The lowest piece of a robot arm carries its first joint and passes 204 N m, tipping or twisting, into a flat plate, sealed to IP65. Heights count from that plate, angles about the joint's upright axis. Four M8 bolts sit on a 132 mm circle at 45°, 135°, 225° and 315°, and two 8 mm pins, 8 mm proud, at 0° and 180°. The joint's 99 mm spigot starts at 90 mm; it has fifteen radial M4 threads at 95.25 mm, in 22.5° steps, and a 5 mm radial dowel in the free place at 45°. The joint's turning housing, 116 mm outside with a 112 mm bore, starts at 99 mm, above cover rings 7.5 mm wide. An M12 × 1 supply socket, 23 mm long, is screwed in from inside at 10 mm height and 270°; its hexagon is 17 mm across flats. We build 1,500 a year.

Nearly every surface here is round, so the piece is turned from thick 6061 tube, with recesses and holes milled afterwards, and anodised.

A 150 mm foot flares into a 115 mm neck. The neck's wall is 5 mm at its thinnest, where 204 N m gives about 4.5 MPa. Four recesses cut into the flare let the M8 bolts and their key in from outside.

At the top a collar slips over the spigot, which rests on an inner shoulder at 90 mm. The dowel's hole is a slot along the axis, so only that shoulder sets the height. A groove near the collar's end holds an X-ring that runs in the housing's bore.

Under the foot, a groove 1.5 mm deep squeezes a 2 mm O-ring by a quarter. Inside, a milled flat gives the socket's seal a true seat; outside, an arch 14 mm wide makes room for its plug.

The model, in CadQuery:

```python
"""Base."""

import math
import cadquery as cq

SHOULDER_HEIGHT = 162.5
PIN_PLAY = 0.05
DOWEL_SLOT = 0.6  # a collar's dowel has this much room along the axis
X_RING_GLAND = (2.1, 1.58)
X_RING_IN = 0.8
PORT_STEP = 0.5  # a side port is this much slimmer than its barrel
RING_DEPTH = 2.5
LIP_WALL = 2
SPIGOT_STOP, STOP_WIDTH = 1.5, 2.5  # the shoulder inside a collar
M4_CLEARANCE, M4_LOW_HEAD = 4.5, 2.8  # height of the head (DIN 7984)
M8_CLEARANCE, M8_COUNTERBORE = 9, 14.5
HEAD_SUNK = 0.2  # how far a head lies below the face
COLLAR_COUNTERBORE = 7.3  # narrower, to stay under the slide ring

# the large joint
R = 58  # barrel
LIP = -63.5  # z of the barrel's open end
SEAM = 4.5 + 3  # width of the rubber seam ring, and of the slide ring's shoulder beside it
REACH = SEAM - LIP  # to the shoulder of the next link
COLLAR, COLLAR_R, SPIGOT_R = 12, R - RING_DEPTH, 49.5
X_RING_R = R - LIP_WALL - X_RING_GLAND[1]
OUTPUT_SCREWS = 16
DOWEL_D, DOWEL_ANGLE = 5, 45
JOIN_ANGLES = [a for k in range(OUTPUT_SCREWS) if (a := k * 360 / OUTPUT_SCREWS) != DOWEL_ANGLE]
JOIN_DEPTH = 8

FOOT_R, FOOT_HIGH, FOOT_BORE_R, FLARE_TOP = 75, 26, 52.5, 60
FOOT_SEAL_R = 58.5
FOOT_GROOVE = (3, 1.5)
BASE_HIGH = SHOULDER_HEIGHT - REACH
BOLT_R, BOLT_ANGLES, PIN_D, PIN_DEPTH = 66, (45, 135, 225, 315), 8, 9  # four M8 and two pins on 132
RECESS_AT, RECESS_R, RECESS_SPREAD = 66.5, 8, 30
ARCH_WIDTH, ARCH_Z, ARCH_FLOOR = 14, 10, 68
SOCKET_FLAT_Y, SOCKET_FLAT, SOCKET_FLAT_R = 53, (24, 23), 8  # the seat of the arm's socket inside the foot: its width and height, its corners
BASE_SOCKET_THREAD = 12


def polar(r, angle):
    return r * math.cos(math.radians(angle)), r * math.sin(math.radians(angle))


def near(x, y):
    return cq.selectors.NearestToPointSelector((x, y, 0))


def radial(r, z, angle):
    """A workplane on a cylinder that looks outward."""
    x, y = polar(r, angle)
    return cq.Workplane(cq.Plane(origin=(x, y, z), xDir=(0, 0, -1), normal=(x, y, 0)))


def base_outline():
    neck_r, throat_r = R - PORT_STEP, SPIGOT_R - STOP_WIDTH
    corners = [
        (FOOT_BORE_R, 0),
        (FOOT_R, 0),
        (FOOT_R, FOOT_HIGH + 3),
        (neck_r, FLARE_TOP),
        (neck_r, BASE_HIGH),
        (COLLAR_R, BASE_HIGH),
        (COLLAR_R, BASE_HIGH + COLLAR),
        (SPIGOT_R, BASE_HIGH + COLLAR),
        (SPIGOT_R, BASE_HIGH - SPIGOT_STOP),
        (throat_r, BASE_HIGH - SPIGOT_STOP),
        (throat_r, BASE_HIGH - 6),
        (FOOT_BORE_R, BASE_HIGH - 12),
    ]
    return (
        cq.Sketch()
        .polygon(corners + corners[:1])
        .vertices(near(FOOT_R, FOOT_HIGH + 3)).fillet(18).reset()
        .vertices(near(neck_r, FLARE_TOP)).fillet(70).reset()
        .vertices(near(FOOT_R, 0)).chamfer(1).reset()
        .vertices(near(FOOT_BORE_R, 0)).chamfer(0.5).reset()
        .vertices(">Y").chamfer(0.5).reset()
    )


def recess_outline():
    """A bolt's recess in the flare, opening toward +x."""
    apex = RECESS_AT - RECESS_R / math.sin(math.radians(RECESS_SPREAD))
    half = 40 * math.tan(math.radians(RECESS_SPREAD))
    return (
        cq.Sketch()
        .polygon([(apex, 0), (apex + 40, -half), (apex + 40, half), (apex, 0)])
        .vertices("<X").fillet(RECESS_R).reset()
    )


BOLTS, PINS = [polar(BOLT_R, a) for a in BOLT_ANGLES], [(BOLT_R, 0), (-BOLT_R, 0)]

base = cq.Workplane("XZ").placeSketch(base_outline()).revolve(360, (0, 0, 0), (0, 1, 0))

# the X-ring's groove in the collar
base = base.cut(
    cq.Workplane("XY", origin=(0, 0, BASE_HIGH + SEAM + X_RING_IN))
    .circle(R).circle(X_RING_R).extrude(X_RING_GLAND[0])
)

# bolts, pins and seal of the foot
recess = cq.Workplane("XY", origin=(0, 0, FOOT_HIGH)).placeSketch(recess_outline()).extrude(BASE_HIGH)
for angle in BOLT_ANGLES:
    base = base.cut(recess.rotate((0, 0, 0), (0, 0, 1), angle))
base = (
    base.copyWorkplane(cq.Workplane("XY", origin=(0, 0, FOOT_HIGH)))
    .pushPoints(BOLTS)
    .cboreHole(M8_CLEARANCE, M8_COUNTERBORE, 8 + HEAD_SUNK, FOOT_HIGH)
)
base = base.cut(cq.Workplane("XY").pushPoints(PINS).circle((PIN_D + PIN_PLAY) / 2).extrude(PIN_DEPTH))
base = base.cut(
    cq.Workplane("XY")
    .circle(FOOT_SEAL_R + FOOT_GROOVE[0] / 2)
    .circle(FOOT_SEAL_R - FOOT_GROOVE[0] / 2)
    .extrude(FOOT_GROOVE[1])
)

# the arch
base = base.cut(
    cq.Workplane("XZ", origin=(0, -ARCH_FLOOR, 0))
    .slot2D(2 * ARCH_Z + ARCH_WIDTH, ARCH_WIDTH, 90)
    .extrude(FOOT_R - ARCH_FLOOR)
)

# The radial screws of the collar, and the one dowel between them. It clocks the link;
# the screws draw the collar onto the spigot, which carries the torque
for angle in JOIN_ANGLES:
    base = base.copyWorkplane(radial(COLLAR_R, BASE_HIGH + SEAM / 2, angle)).cboreHole(
        M4_CLEARANCE, COLLAR_COUNTERBORE, M4_LOW_HEAD + HEAD_SUNK, JOIN_DEPTH
    )
base = base.cut(
    radial(COLLAR_R, BASE_HIGH + SEAM / 2, DOWEL_ANGLE)
    .slot2D(DOWEL_SLOT + DOWEL_D + PIN_PLAY, DOWEL_D + PIN_PLAY)
    .extrude(-JOIN_DEPTH)
)

# the arm's socket
base = base.cut(
    cq.Workplane("XY", origin=(0, SOCKET_FLAT_R - SOCKET_FLAT_Y, 0))
    .slot2D(SOCKET_FLAT[0] + 2 * SOCKET_FLAT_R, 2 * SOCKET_FLAT_R)
    .extrude(SOCKET_FLAT[1])
)
base = base.copyWorkplane(cq.Workplane("XZ", origin=(0, -ARCH_FLOOR, ARCH_Z))).hole(
    BASE_SOCKET_THREAD, ARCH_FLOOR - SOCKET_FLAT_Y
)  # M12 x 1 for the arm's socket

result = base
```
